In a hand plane's clamp, a cam would drag the chipbreaker along as it closes, so a thin piece has to lie between them and stop pressing when the cam opens. It is held by a 3 mm rivet under a cast cap, in a channel 14.4 mm wide that starts 8 mm before the rivet; from the rivet and the channel's face, the chipbreaker's flat back lies 5.5 mm below, the cam presses with 400 N at 30.5 mm, and an adjuster's tip stands 0.9 mm above the chipbreaker between 9.6 and 18 mm. The chipbreaker slides 4.5 mm beneath it, in dry workshops, and 3,000 are needed a year.

The cam's force should go straight through to the chipbreaker, so the piece lies flat under the cam and only its sloping middle works as a spring. It is laser cut from 0.5 mm spring steel, 14 mm wide to stay straight in the channel, then bent and tumbled.

From the rivet it runs flat for 7 mm, slopes down over 18 mm, and lies on the chipbreaker from about 26 to 35 mm, on both sides of the cam's line of force. The slope passes at least 1 mm above the adjuster's tip. All bends have inside radii of 6 mm, twelve times the thickness, so the hard strip doesn't crack. The free end turns up at 60 degrees, and so cannot dig into the chipbreaker as that slides.

The model, in FreeCAD:

```python
"""Leaf spring. x runs from the iron's cutting edge towards the spring's free end, and z up from the iron's underside:
the rivet stands at x = 73, and the channel's face lies at z = 9.5."""

from math import atan2, copysign, cos, radians, sin, tan
import FreeCAD as App
import Part
from FreeCAD import Vector

IRON_T = 2
PIN_HOLE = 3.1
BREAKER_T = 2
BREAKER_TOP = IRON_T + BREAKER_T
CAP_UNDER = 9
LEAF_T, LEAF_W, LEAF_FROM, LEAF_SINK, LEAF_RIVET_AT = 0.5, 14, 67, 0.5, 73
LEAF_KNEES, LEAF_R, LEAF_CURL = (80, 98, 111.5), 6, (60, 5)  # the corners of its upper face; angle and length of its tip


def strip_section(path, thickness):
    """The side view of a bent strip; path is its upper face, with the radii there."""
    angles = [atan2(q[1] - p[1], q[0] - p[0]) for p, q in zip(path, path[1:])]

    # ends of the straight runs and middles of the bends, each with its direction
    points = [(*path[0], angles[0])]
    for (x, z, r), a, b in zip(path[1:-1], angles, angles[1:]):
        t = r * tan(abs(b - a) / 2)
        x1, z1 = x - t * cos(a), z - t * sin(a)
        mid = (a + b) / 2
        turn = copysign(r, b - a)
        points += [(x1, z1, a),
                   (x1 + turn * (sin(mid) - sin(a)), z1 + turn * (cos(a) - cos(mid)), mid),
                   (x + t * cos(b), z + t * sin(b), b)]
    points.append((*path[-1], angles[-1]))

    upper = [Vector(x, 0, z) for x, z, a in points]
    lower = [Vector(x + thickness * sin(a), 0, z - thickness * cos(a)) for x, z, a in points]

    edges = []
    for side, next_point in ((upper, lower[-1]), (lower[::-1], upper[0])):
        edges.append(Part.LineSegment(side[0], side[1]).toShape())
        for bend_start, bend_mid, bend_end, run_end in zip(side[1::3], side[2::3], side[3::3], side[4::3]):
            edges.append(Part.Arc(bend_start, bend_mid, bend_end).toShape())
            edges.append(Part.LineSegment(bend_end, run_end).toShape())
        edges.append(Part.LineSegment(side[-1], next_point).toShape())
    return Part.Face(Part.Wire(edges))


LEAF_SEAT = CAP_UNDER + LEAF_SINK
LEAF_LOW = BREAKER_TOP + LEAF_T
LEAF_PATH = [(LEAF_FROM, LEAF_SEAT), (LEAF_KNEES[0], LEAF_SEAT, LEAF_R + LEAF_T), (LEAF_KNEES[1], LEAF_LOW, LEAF_R), (LEAF_KNEES[2], LEAF_LOW, LEAF_R),
             (LEAF_KNEES[2] + LEAF_CURL[1] * cos(radians(LEAF_CURL[0])), LEAF_LOW + LEAF_CURL[1] * sin(radians(LEAF_CURL[0])))]

section = strip_section(LEAF_PATH, LEAF_T)
section.translate(Vector(0, -LEAF_W / 2, 0))
leaf = section.extrude(Vector(0, LEAF_W, 0))
leaf = leaf.cut(Part.makeCylinder(PIN_HOLE / 2, 3 * LEAF_T, Vector(LEAF_RIVET_AT, 0, LEAF_SEAT - 2 * LEAF_T)))

result = leaf
Part.show(result)
```
